Behind a robot arm's post, staff need a panel with an emergency stop, a hold-to-run release button, a main switch and the outlet of a 6 mm cable; this shell carries them and covers the post's rear. Heights are from the plate below, distances from the arm's axis. The plate reaches 147 mm back and 100 mm to each side, with M4 threads 92 mm out, at 20 and 80 mm back. Cables rise through a 36 mm collar, 96 mm back. A disc of 152 mm lies at 264 to 278 mm; on it four M8 screw heads, 13 mm wide, rise to 286 mm on a 132 mm circle, one at each side, one in front and one behind; a 116 mm neck passes the top at 295 mm. The front shell, 170 mm wide with 3 mm walls leaning in by 1°, meets this one at the axis. Buttons need 16 mm holes and up to 32 mm behind, the cable's gland 12 mm. The release must not be pressed by accident. Yearly need: 80.

Cables and button bodies set the depth. The back stands 143 mm behind the axis, past the cable collar and still on the plate. Its corners are rounded by 48 mm, which leaves a flat 74 mm wide for the controls.

The stop sits highest, 45 mm below the top, where a hand finds it. The release lies 105 mm lower, inside a ring 10 mm high with a 22 mm bore: a finger gets in, a hip does not. The gland and the main switch are on the other side of the middle.

The 3 mm walls continue the front shell's lean. Inside each side wall a tongue reaches 6 mm into the front shell with 0.3 mm of play and keeps the joint flush. Tongues, guard and feet come in one piece by sintering PA12, without tooling; it is then filled, sanded and painted.

The top edge is rounded by 18 mm, which leaves 1.8 mm beside the screw heads at the two sides. Rounded by 22 mm, its inside would pass them by only 0.2 mm, less than a sintered shell of this width strays. Those heads lie half under the front shell, so its designer is asked for the same 18 mm; the two edges then also meet flush.

CAD program (build123d, mm):

```python
"""Arm shroud. The back half. A tongue inside each side wall keeps the front half flush."""

import math
from types import SimpleNamespace as Sizes
from build123d import *

CLEAR = {2.5: 2.9, 3: 3.4, 4: 4.5, 5: 5.5, 6: 6.6, 8: 9, 10: 11}
FACING = 1  # milled off a welded plate, to make it flat again
PLATE = 12  # the frames' plates
TUBE_H = 60
BOARD_T = 1.6
FRAME_TOP = 768
FRAME_LOW = FRAME_TOP - TUBE_H
ARM_Z = 984
ARM_PAD_T = 20 - FACING
ARM_FOOT_H = 30
SHROUD_R, SHROUD_BACK, SHROUD_T, SHROUD_EDGE_R, SHROUD_DRAFT = 85, 143, 3, 18, 1  # at its foot; a rounder edge would near the arm foot's screw heads
SLEEVE_WALL = 4
BAND_T = 1


def joint_sizes(**given):
    """One size of joint. z runs from the end of the output sleeve to the cap."""
    j = Sizes(**given)
    j.neck_r = j.r - 2
    j.sleeve_r = j.neck_r - BAND_T
    j.spigot_r = j.sleeve_r - SLEEVE_WALL
    j.throat_r = j.spigot_r - 8
    j.neck = j.r + 2  # axis to the neck's shoulder
    j.front = j.spigot + 4  # the housing starts
    j.h = j.front + j.neck_r + 1  # neck's axis
    j.gear0 = j.spigot + 9
    j.gear1 = j.gear0 + j.gear_l
    j.carrier0 = j.gear1 + 4
    j.seat = j.carrier0 + 4  # the housing's inner flange
    j.stack0 = j.carrier0 + 1.5 + j.winding
    j.stack1 = j.stack0 + j.stack
    j.wall0 = j.stack1 + j.winding + 1.5
    j.wall1 = j.wall0 + 6
    j.brake1 = j.wall1 + j.brake_l
    j.reader1 = j.brake1 + 3 + j.steady[2]
    j.tube1 = j.reader1 + 3.3
    j.board = j.reader1 + j.lift
    j.board1 = j.board + BOARD_T
    j.post1 = j.board1 + POST_L
    return j


POST_L = 6
BIG_CORE = dict(spigot=12, m=4, bearing=(25, 37, 7), spring=(30, 36.6, 0.7, 2, 3.4, 220), steady=(17, 23, 4), nose_seal=(24, 32, 4), rear_seal=(25, 33, 4), cam_d=24, cam_press=0.03, shaft_bore=19.5, tube_d=18, tube_bore=15,
                brake_l=14, brake_bc=52, brake_m=3, board_r=38, board_hole=15, post_bc=66, lift=6, cap_h=7)
LARGE = joint_sizes(name="Large", r=60, cap=136, gear_r=55, gear_l=34, gear_bc=102, gear_m=4, gear_n=12, ring_r=42.5, ring_bc=77, ring_n=16, ring_m=4,
                    motor_r=42.5, gap_r=31.5, rotor_d=51, stack=13, winding=5.5, brake_r=35, **BIG_CORE)
UP = (Align.CENTER, Align.CENTER, Align.MIN)
DOWN = (Align.CENTER, Align.CENTER, Align.MAX)
TO_Y = Rot(-90, 0, 0)


def outline(points, plane=Plane.XY):
    """A face through (x, y) corners; a third number rounds that corner."""
    corners = []
    for before, here, after in zip(points[-1:] + points[:-1], points, points[1:] + points[:1]):
        p, r = Vector(*here[:2]), here[2] if len(here) > 2 else 0
        a, b = (Vector(*before[:2]) - p).normalized(), (Vector(*after[:2]) - p).normalized()
        half = math.acos(max(-1, min(1, a.dot(b)))) / 2
        reach = r / math.tan(half)
        corners.append([p + a * reach, p + (a + b).normalized() * (r / math.sin(half) - r), p + b * reach] if r else [p])
    edges = []
    for corner, following in zip(corners, corners[1:] + corners[:1]):
        if len(corner) == 3:
            edges.append(Edge.make_three_point_arc(*corner))
        if (following[0] - corner[-1]).length > 1e-6:
            edges.append(Edge.make_line(corner[-1], following[0]))
    face = Face(Wire(edges))
    return plane * (face if face.normal_at().Z > 0 else -face)


def both_sides(half):
    """Corners right of the middle line, followed by their mirror images."""
    return half + [(-p[0], *p[1:]) for p in reversed(half) if p[0]]


def half_section(*points):
    """The half section of a round piece through (r, z) corners; a third number chamfers that corner."""
    cut = []
    for before, here, after in zip(points[-1:] + points[:-1], points, points[1:] + points[:1]):
        p = Vector(*here[:2])
        cut += [p + (Vector(*q[:2]) - p).normalized() * here[2] for q in (before, after)] if len(here) > 2 else [p]
    return Face(Wire.make_polygon([(p.X, 0, p.Y) for p in cut]))


def turned(*points):
    with BuildPart() as piece:
        revolve(half_section(*points), Axis.Z)
    return piece.part


def drill(places, d, depth):
    """Holes from each place down its z."""
    with Locations(*[p * Pos(0, 0, 0.2) for p in places]):
        Cylinder(d / 2, depth + 0.2, align=DOWN, mode=Mode.SUBTRACT)


def rectangle(length, width, r=0):
    return both_sides([(length / 2, -width / 2, r), (length / 2, width / 2, r)])


FACED = PLATE - FACING
ARM_PLATE_TOP = FRAME_LOW - ARM_PAD_T + FACING
POST_LOW, POST_TOP = ARM_PLATE_TOP, ARM_Z - ARM_FOOT_H - FACED
SHROUD_SCREWS = [(s * (SHROUD_R + 7), y) for s in (-1, 1) for y in (-25, 20, 80)]
SHROUD_LAP = 6
SHROUD_H = ARM_Z + 1 - ARM_PLATE_TOP
SHROUD_PORT, SHROUD_STOP, SHROUD_RELEASE, SHROUD_SWITCH = (Pos(x, SHROUD_BACK) * Rot(SHROUD_DRAFT, 0, 0) * Pos(0, 0, SHROUD_H - down) * TO_Y
                                                           for x, down in ((-20, 70), (20, 45), (20, 150), (-20, 220)))
GUARD_BORE, GUARD_D, GUARD_H = 22, 29, 10


def shroud_body(inset):
    r = SHROUD_R - inset
    with BuildPart() as body:
        extrude(outline(both_sides([(r, -r, r - 0.5), (r, SHROUD_BACK - inset, 48 - inset)])), SHROUD_H - inset, dir=(0, 0, 1), taper=SHROUD_DRAFT)
        fillet(body.edges().group_by(Axis.Z)[-1], SHROUD_EDGE_R - inset)
    return body.part


def shroud_half(keep):
    """The shroud parts across the arm's axis, so that it comes off with the arm in place."""
    with BuildPart() as piece:
        add(shroud_body(0))
        extrude(outline(rectangle(2 * SHROUD_R + 28, 124, 5), Plane((0, 28, 0))), SHROUD_T)  # feet
        add(shroud_body(SHROUD_T), mode=Mode.SUBTRACT)
        drill([Pos(x, y, SHROUD_T) for x, y in SHROUD_SCREWS], CLEAR[4], SHROUD_T)
        drill([Pos(0, 0, SHROUD_H)], 2 * LARGE.neck_r + 2, SHROUD_T + 3)
        split(bisect_by=Plane.XZ, keep=keep)
    return piece.part


with BuildPart() as piece:
    add(shroud_body(SHROUD_T - 1))
    add(shroud_body(SHROUD_T + 2), mode=Mode.SUBTRACT)
    with Locations((0, 0, 10)):
        Box(2 * SHROUD_R, 2 * SHROUD_LAP, POST_TOP - POST_LOW - 15, align=UP, mode=Mode.INTERSECT)
    add(split(shroud_body(0) - shroud_body(SHROUD_T + 0.3), Plane.XZ, Keep.TOP, mode=Mode.PRIVATE), mode=Mode.SUBTRACT)
    add(shroud_half(Keep.BOTTOM))
    add(SHROUD_RELEASE * turned((GUARD_BORE / 2, -1), (GUARD_D / 2, -1), (GUARD_D / 2, GUARD_H, 1), (GUARD_BORE / 2, GUARD_H, 1)))
    drill([SHROUD_PORT], 12.2, SHROUD_T + 1)
    drill([SHROUD_STOP, SHROUD_RELEASE, SHROUD_SWITCH], 16.2, SHROUD_T + 1)

result = piece.part
```
